This part holds a lithium pouch cell to a circuit board inside a small desk robot. Ten a year.

Origin: the middle of a thermistor on the board, which must face the cell with nothing between; x along the cell, in mm.

- Board: flat and free of pins from x −11.5 to 11.5, over the cell's whole width.
- Cell: 5.8 g. The soft pouch runs from x −10 to 18 and y −10 to 10. A taped protection board continues to x −14 and should not be stuck down.
- The thermistor is a small chip, less than 1 high.
- The cell must stay put whichever way up the robot is held.
- After some years the cell has to come off without being bent or pierced, with no metal tool near it.

Prising a pouch off rigid glue would bend it. Double-sided foam tape holds as well as this light cell needs, and a thread drawn through the foam cuts it free.

The pad is 20 x 18 mm. Its end at x −10 stops where the protection board begins, and its sides stay 1 mm inside the pouch. At 1.5 mm from the board's edges, it sticks to the board over its full area: about 343 mm² for a weight of 0.06 N.

One millimetre of foam lifts the cell clear of the thermistor. A 4.5 mm hole in the middle leaves the chip open to the pouch, so it senses the cell and not the foam. Laser cutting makes outline and hole in one pass, without a die.

CAD program (CadQuery, mm):

```python
"""Cell pad. Foam tape, adhesive on both sides; a thread drawn through the foam frees a worn cell without bending it."""

import cadquery as cq

PAD_L, PAD_W, PAD_T, PAD_R = 20, 18, 1, 1
PAD_HOLE_D = 4.5  # round the charger's thermistor, which faces the cell

pad = (
    cq.Workplane("XY")
    .box(PAD_L, PAD_W, PAD_T, centered=(True, True, False))
    .edges("|Z")
    .fillet(PAD_R)
    .faces(">Z")
    .workplane(origin=(0, 0, PAD_T))
    .hole(PAD_HOLE_D)
)

result = pad
```
